A pool cleaner's handle pivots like a vane and must stand up by itself under water. At 31° of lean it tips with about 4 N·mm; two weights, one at each foot, have to overcome that with a clear surplus.

Datum: pivot axis, y up, z along the axis from the mounting face on the foot, mm. The foot's socket fills the space above y = -6.2 and is 12.4 wide. The weight swings ±31° in a half-round trough of 26.2 radius that ends at z 21.4. A magnet, 10 in diameter, stands 7 out of the mounting face at y = -17.5 and has to be housed. A Hall sensor inboard of one foot tells from its field which way the handle leans, so the weight mustn't be magnetic. An M3 screw comes through the face at (10, -14) and reaches 8.3 in. It stays in chlorinated water all season. We fit 100,000 a year.

The trough is small, so the weight needs a dense metal that doesn't rust. Sintered 316L stainless steel is pressed to shape, with the magnet's pocket included; only the screw hole needs machining, as it is sized and tapped. The grade must be 316L: 410 and 430 are magnetic, would draw the field away from the sensor, and rust sooner. About a sixth of the sintered metal is pores, in which chlorinated water would start rust even in 316L, so they are sealed with resin before the hole is tapped.

The weight is a sector of 24.5 mm radius, 55° to each side. At 31° of swing its corner reaches 86°, still within the half-round, with 1.7 mm to the trough's wall. It is 19.5 mm thick, which leaves 1.9 mm at the end.

That makes about 60 g, or 0.49 N under water. With its centre 15 mm below the pivot, each weight gives 0.49 x 15 x sin 31° = 3.8 N·mm. The pair gives 7.6 against 4.

The pocket is 10.2 mm wide and 7.1 mm deep. The magnet in it acts as a dowel, so one M3 screw is enough to hold the weight.

The part in CadQuery (millimetres):

```python
"""Counterweight. The magnet lies between it and the handle's foot, and is its dowel."""

from math import cos, radians, sin
import cadquery as cq

SOCKET_T = 12.4
WEIGHT_R = 24.5
WEIGHT_ANGLE = 55
WEIGHT_T = 19.5
WEIGHT_SCREW = (10, -14)
WEIGHT_THREAD = 10
MAGNET_AT, MAGNET_D, MAGNET_L, MAGNET_Z = 17.5, 10, 10, -3  # how far its axis lies below the pivot, its diameter, its length, and the z of its inner end
WEIGHT_POCKET = MAGNET_Z + MAGNET_L + 0.1


def polar(r, angle):
    return r * cos(radians(angle)), r * sin(radians(angle))


def weight_plan():
    """The counterweight's sector, below the pivot."""
    neck = SOCKET_T / 2 + 0.2
    x, y = polar(WEIGHT_R, WEIGHT_ANGLE - 90)
    return (
        cq.Workplane("XY")
        .moveTo(x, y)
        .lineTo(neck, -neck)
        .lineTo(-neck, -neck)
        .lineTo(-x, y)
        .threePointArc((0, -WEIGHT_R), (x, y))
        .close()
    )


weight = weight_plan().extrude(WEIGHT_T).edges("|Z").fillet(2)
weight = (
    weight
    .pushPoints([(0, -MAGNET_AT)]).circle((MAGNET_D + 0.2) / 2).cutBlind(WEIGHT_POCKET)
    .pushPoints([WEIGHT_SCREW]).circle(1.25).cutBlind(WEIGHT_T)
    .pushPoints([WEIGHT_SCREW]).circle(3 / 2).cutBlind(WEIGHT_THREAD)
)

result = weight
```
